Each road wheel of a tracked robot hangs on a trailing arm. Distances outward are from the track frame's face.

- Pivot: a fixed 18 mm pin. Flanged polymer bushes, 20 mm outside with 1 mm flanges, run on it between a collar at 12 mm and a clip at 44.2 mm.
- Wheel centre: 73.7 mm behind the pivot and 51.6 mm below it at ride height. The arm swings 9 degrees down and 21 up.
- Axle: 16 mm, held fast in the arm. It carries a damper eye at 16 mm and the wheel's middle at 91 mm.
- The damper's spring fills the space out to 29 mm.
- The wheel's rim starts at 47 mm. Inside it a cup, 94 mm across, is open to 69 mm.
- Worst jolt: 1,000 N at the wheel, met by a similar force at the damper.
- Wet grit. 160 a year.

Wheel and damper load the axle 75 mm apart, so the jolt twists the arm with 75 Nm. The arm's web also has to pass between spring and rim, where there are only 18 mm.

I mill it from a 6061 block and ream both bores in one set-up, which keeps wheel and pivot parallel. The web is 12 mm thick, from 31 to 43 mm off the frame: 2 mm clear of the spring and 4 of the rim. At 28 mm width, twist and bending together give about 120 MPa, against a yield near 276.

A 12 mm axle seat would see 6 x 75,000 / (16 x 12²) = 195 MPa at its edges. A 27 mm hub therefore stands 18 mm out from the web, 14 of them inside the wheel's cup. The seat becomes 30 mm long and the pressure 31 MPa. The pivot boss is 30 mm across and 30 long, with a 20 mm bore for a bush from each end.

CAD program (build123d, mm):

```python
"""Swing arm. z points outward; z = 0 is the pivot boss's inner end, 13 mm off the track frame's face."""

import math
from functools import cache
from build123d import *

def polar(r, angle, centre=(0, 0)):
    return centre[0] + r * math.cos(math.radians(angle)), centre[1] + r * math.sin(math.radians(angle))


SWING_L = 90
SWING_BOSS = 30
SWING_WEB = 12
SWING_HUB = 18
SWING_HUB_D = 27
PIVOT_BUSH_D = 20
PIN_D = 16


def wrap(circles, more=0):
    """The outline of a belt round (x, y, r), given anticlockwise."""
    spans = []
    for (x, y, r), (u, v, s) in zip(circles, circles[1:] + circles[:1]):
        spans.append(math.degrees(math.atan2(v - y, u - x) - math.acos((r - s) / math.hypot(u - x, v - y))))
    edges = []
    for c, d, a, b in zip(circles, circles[1:] + circles[:1], spans[-1:] + spans[:-1], spans):
        edges.append(Edge.make_three_point_arc(*(polar(c[2] + more, a + (b - a) % 360 * k / 2, c) for k in range(3))))
        edges.append(Edge.make_line(polar(c[2] + more, b, c), polar(d[2] + more, b, d)))
    return edges


def holes(points, d, plane=Plane.XY, depth=None):
    """Holes square to a plane: through all, or to a depth under it."""
    with Locations(*[plane.location * Pos(*p) for p in points]):
        if depth:
            Cylinder(d / 2, depth, align=(Align.CENTER, Align.CENTER, Align.MAX), mode=Mode.SUBTRACT)
        else:
            Cylinder(d / 2, 3000, mode=Mode.SUBTRACT)


def rod(d, zs, points=((0, 0),), plane=Plane.XY, mode=Mode.ADD):
    with Locations(*[plane.location * Pos(*p, sum(zs) / 2) for p in points]):
        Cylinder(d / 2, abs(zs[1] - zs[0]), mode=mode)


def span(low, size):
    return low, low + size


SWING_OUTLINE = [(0, 0, 15), (SWING_L, 0, 14)]


@cache
def make_swing_arm():
    with BuildPart() as part:
        rod(2 * SWING_OUTLINE[0][2], (0, SWING_BOSS))
        extrude(Pos(0, 0, SWING_BOSS - SWING_WEB) * Face(Wire(wrap(SWING_OUTLINE))), SWING_WEB, (0, 0, 1))
        rod(SWING_HUB_D, span(SWING_BOSS, SWING_HUB), [(SWING_L, 0)])  # the axle's long seat reaches into the wheel's cup
        holes([(0, 0)], PIVOT_BUSH_D)
        holes([(SWING_L, 0)], PIN_D)
        chamfer([e for e in part.edges().filter_by(GeomType.CIRCLE) if e.radius <= PIVOT_BUSH_D / 2], 0.5)
    return part.part


result = make_swing_arm()
```
